Inside the dry dome of an underwater vehicle, a 70 g board camera tilts 45 degrees up and down about a level axis, and this part carries it. With the crossing of the tilt axis and line of sight as datum, the camera's 38 mm square board sits 8 mm behind, with screw holes at ±17 mm, a 26 mm lens in front and 12 mm of parts at the back; two support arms stand 30 mm to either side, one with a servo output 8 mm square, the other with a bush for a 5 mm pin; the bush's flange stands 1 mm proud of its arm, toward this part. The dome's inside radius is 72 mm and a wall lies 52 mm behind the axis; 40 are needed a year.

A shell with a seat, two unlike pivots and an open back suits sintered nylon, and 40 a year wouldn't pay for a mould.

The shape is a drum of 42 mm radius about the tilt axis with 3 mm walls, so it sweeps the same space at every angle and clears the wall behind by 10 mm. It is 57 mm wide and leaves 1.5 mm to each arm, but only 0.5 mm to the bush's flange.

The back is cut off 24 mm behind the axis, so the camera goes in from there and its lead comes out. A thick seat holds the board, with a 27 mm hole for the lens.

One end has a square pocket, 8.3 mm wide and 6.5 mm deep, in which the servo's output is glued. The other has a hole reamed to 4.97 mm, which grips the pin. Even 30 mm off the axis, the 0.15 kg of camera and cradle load the servo with only 0.04 N m.

The part in CadQuery (millimetres):

```python
"""Camera cradle. z is the line of sight, x the tilt axis."""

import cadquery as cq

SIDES = (-1, 1)  # either side of an axis
DRUM_R, DRUM_HALF, DRUM_WALL, DRUM_BACK, LENS_D, CAMERA_SEAT, CAMERA_HOLE = 42, 28.5, 3, 24, 26, 8, 17  # 38 mm board camera
HORN = 8
SHAFT_D = 5
PRESS = 0.03  # interference of bushes and pins in their reamed holes

TILT_PIN_HOLE = 18
CAMERA_HOLES = [(a * CAMERA_HOLE, b * CAMERA_HOLE) for a in SIDES for b in SIDES]

room = (
    cq.Workplane("YZ")
    .circle(DRUM_R - DRUM_WALL)
    .extrude(DRUM_HALF - DRUM_WALL, both=True)
    .edges("%CIRCLE")
    .fillet(8 - DRUM_WALL)
)
back = cq.Workplane("XY", origin=(0, 0, -DRUM_BACK - 50)).box(100, 100, 50, centered=(True, True, False))
seat = cq.Workplane("XY", origin=(0, 0, -CAMERA_SEAT)).box(
    2 * DRUM_HALF - 2, 44, 2 * CAMERA_SEAT - 1, centered=(True, True, False)
)
lens = cq.Workplane("XY").circle(LENS_D / 2 + 0.5).extrude(2 * DRUM_R, both=True)
camera_holes = cq.Workplane("XY", origin=(0, 0, -CAMERA_SEAT)).pushPoints(CAMERA_HOLES).circle(1.7 / 2).extrude(7)
tilt_pin = cq.Workplane("YZ", origin=(-DRUM_HALF, 0, 0)).circle((SHAFT_D - PRESS) / 2).extrude(TILT_PIN_HOLE)
horn = cq.Workplane("XY", origin=(DRUM_HALF, 0, 0)).box(13, HORN + 0.3, HORN + 0.3)

cradle = (
    cq.Workplane("YZ")
    .circle(DRUM_R)
    .extrude(DRUM_HALF, both=True)
    .edges("%CIRCLE")
    .fillet(8)
    .cut(room)
    .cut(back)
    .union(seat)
    .cut(lens)
    .cut(camera_holes)
    .cut(tilt_pin)
    .cut(horn)
)

result = cradle
```
